This is the male coupling at each end of a prosthetic knee, two a knee and 600 a year, through which the wearer's whole load passes: 140 N m of bending for three million cycles and 245 N m once, in rain and sweat. Measured from its mounting face, the clinics' receivers need a dome of 25 mm radius, centred 16.35 mm below that face and at least 36 mm across, with a flat 5 mm up, and on it a pyramid 11.5 mm high, 17.5 across the flats at the tip, flanks leaning 14 degrees, corners within 21.5 mm diameter, gripped by four M8 set screws. The mounting face has a square pocket, 18 mm wide and 5 deep with 3.5 mm corner radii, and an M8 screw that reaches 3.9 mm above the face; only the 32 mm circle round the pocket is stiff enough to bear on.

Bending at the pyramid's neck decides this part. With 2.5 mm radii at the flanks' root, the narrowest section is 14.4 mm square with a 6.75 mm bore, and its modulus across the corners is 343 mm³. So 140 N m give 408 MPa, some 570 with the notch, of which half alternates; 245 N m give 714.

Stainless 420, tempered to 32 HRC, has a fatigue strength near 450 MPa and yields near 800, and is still tough. But that holds in dry air. With the steady 285 MPa counted against a tensile strength near 1000, the neck needs 285 / (1 - 0.285), some 400 MPa, and sweat, which pits this steel, takes more than the difference. So 420 passes dry and fails in sweat: before the part is made, the material must change to titanium Ti-6Al-4V, with all sizes kept. Its fatigue strength near 500 MPa doesn't suffer in sweat, against some 420 needed, and it yields above 820. Dome and bore are turned. The flanks are milled from the side, so that the cutter leaves the root radius itself.

A 17.95 mm square spigot fills the pocket, carries torsion and fixes the angle; its 4 mm corners clear the pocket's. The M8 thread ends 6 mm above the face, below the narrowest section at 7.5 mm. Outside 32 mm the underside is relieved by 0.3 mm, which keeps the load on the stiff circle.

The model, in build123d:

```python
"""Pyramid."""

import math
from build123d import *

UPPER_ROOT = 39
HEAD_TOP = 34
LEAD_IN = 0.4
DOME_D, DOME_FLAT, DOME_R, DOME_H = 36.5, 26, 25, UPPER_ROOT - HEAD_TOP
SEAM_D, SEAM_STEP = 24.5, 0.4  # the ring round the pyramid's root
DOME_CENTRE = DOME_H - math.sqrt(DOME_R**2 - (DOME_FLAT / 2) ** 2)
PYRAMID_TIP, PYRAMID_H, PYRAMID_TAPER_H, PYRAMID_ANGLE, PYRAMID_CORNERS = 17.5, 11.5, 9, 14, 21.5
PYRAMID_NECK = PYRAMID_TIP - 2 * PYRAMID_TAPER_H * math.tan(math.radians(PYRAMID_ANGLE))
ROOT_R, CORNER_ROOT_R = 2.5, (SEAM_D - PYRAMID_CORNERS) / 2  # the flanks and the corners blend into the dome's flat
DOME_LAND_D, DOME_RELIEF = 32, 0.3  # it bears only on the stiff circle round the pocket
SPIGOT, SPIGOT_PLAY, SPIGOT_R, SPIGOT_L = 18, 0.05, 4, 4.5  # the square clocks the pyramid and takes the leg's torsion
DRAW_THREAD = 10.5
METRIC = {2: (0.4, 2.4, 1.5), 2.5: (0.45, 2.9, 2), 3: (0.5, 3.4, 2.5), 4: (0.7, 4.5, 3), 5: (0.8, 5.5, 4), 8: (1.25, 9, 6)}
DRILL_POINT, FAR = 118, 60
DOWN = (0, 0, -1)


def facing(point, way):
    """The place at a point whose z axis points that way."""
    return Plane(point, z_dir=way).location


def turned(profile):
    """A solid of revolution from (diameter, z) corners."""
    with BuildPart() as solid:
        with BuildSketch(Plane.XZ):
            Polygon(*[(d / 2, z) for d, z in profile], align=None)
        revolve(axis=Axis.Z)
    return solid.part


def across(sketch, y0, y1):
    """A side-view sketch, drawn out from y0 to y1."""
    with BuildPart() as prism:
        extrude(Plane.XZ.offset(-y0) * sketch, amount=abs(y1 - y0), dir=(0, math.copysign(1, y1 - y0), 0))
    return prism.part


def patch(corners, radius):
    x0, z0, x1, z1 = corners
    with BuildSketch() as sketch:
        with Locations(((x0 + x1) / 2, (z0 + z1) / 2)):
            RectangleRounded(x1 - x0, z1 - z0, radius)
    return sketch.sketch


def outline(points, grow=0):
    with BuildSketch() as sketch:
        with BuildLine():
            Polyline(*points, close=True)
        make_face()
        if grow:
            offset(amount=grow)
    return sketch.sketch


def point_of(d):
    return d / 2 / math.tan(math.radians(DRILL_POINT / 2))


def drilled(d, depth, lead_in=0, above=1):
    """A hole down from z = 0 that ends in the drill's point."""
    mouth = [(d + 2 * lead_in, 0), (d, -lead_in)] if lead_in else []
    return turned([(0, above), (d + 2 * lead_in, above), *mouth, (d, -depth), (0, -depth - point_of(d))])


def core_hole(size, depth):
    """Diameter and depth of the hole for a thread."""
    return size - METRIC[size][0], depth + 2 * METRIC[size][0]


def tapped(size, depth, above=1):
    d, deep = core_hole(size, depth)
    return turned([(0, above), (size, above), (size, -depth), (d, -depth), (d, -deep), (0, -deep - point_of(d))])


def square(width, radius):
    return patch((-width / 2, -width / 2, width / 2, width / 2), radius)


def dome_at(d):
    return DOME_CENTRE + math.sqrt(DOME_R**2 - (d / 2) ** 2)


def dome_top():
    return [(SEAM_D, DOME_H), (SEAM_D, DOME_H - SEAM_STEP), (2 * math.sqrt(DOME_R**2 - (DOME_H - SEAM_STEP - DOME_CENTRE) ** 2), DOME_H - SEAM_STEP)]


def dome_back():
    return [(DOME_LAND_D, 0), (DOME_LAND_D, DOME_RELIEF), (DOME_D, DOME_RELIEF)]


def pyramid_flanks():
    """Side view of two opposite flanks, with the radius at their root."""
    half = [(DOME_D / 2, DOME_H), (PYRAMID_NECK / 2, DOME_H), (PYRAMID_TIP / 2, DOME_H + PYRAMID_TAPER_H), (PYRAMID_TIP / 2, DOME_H + PYRAMID_H)]
    with BuildSketch() as flanks:
        add(outline([(DOME_D / 2, 0), *half, *[(-x, z) for x, z in half[::-1]], (-DOME_D / 2, 0)]))
        fillet([v for v in flanks.vertices() if abs(v.X) < PYRAMID_TIP / 2 - 1], ROOT_R)
    return flanks.sketch


top = DOME_H + PYRAMID_H
with BuildPart() as pyramid:
    with BuildSketch(Plane.XZ):
        with BuildLine():
            corner = Polyline(*[(d / 2, z) for d, z in [(SEAM_D, DOME_H), (0, DOME_H), (0, top), (PYRAMID_CORNERS - 1, top), (PYRAMID_CORNERS, top - 0.5), (PYRAMID_CORNERS, DOME_H + CORNER_ROOT_R)]])
            RadiusArc(corner @ 1, corner @ 0, -CORNER_ROOT_R)
        make_face()
    revolve(axis=Axis.Z)
    for turn in (0, 90):
        add(Rot(0, 0, turn) * across(pyramid_flanks(), -FAR, FAR), mode=Mode.INTERSECT)
    with BuildSketch(Plane.XZ):
        with BuildLine():
            body = Polyline(*[(d / 2, z) for d, z in [*dome_top()[::-1], (0, DOME_H), (0, 0), *dome_back(), (DOME_D, dome_at(DOME_D))]])
            RadiusArc(body @ 1, body @ 0, -DOME_R)
        make_face()
    revolve(axis=Axis.Z)
    extrude(square(SPIGOT - SPIGOT_PLAY, SPIGOT_R), amount=SPIGOT_L, dir=DOWN)
    chamfer(pyramid.edges().group_by(Axis.Z)[0], LEAD_IN)
    add(Pos(0, 0, top) * drilled(core_hole(8, 0)[0], FAR, LEAD_IN), mode=Mode.SUBTRACT)
    add(facing((0, 0, -SPIGOT_L), DOWN) * tapped(8, DRAW_THREAD), mode=Mode.SUBTRACT)

result = pyramid.part
```
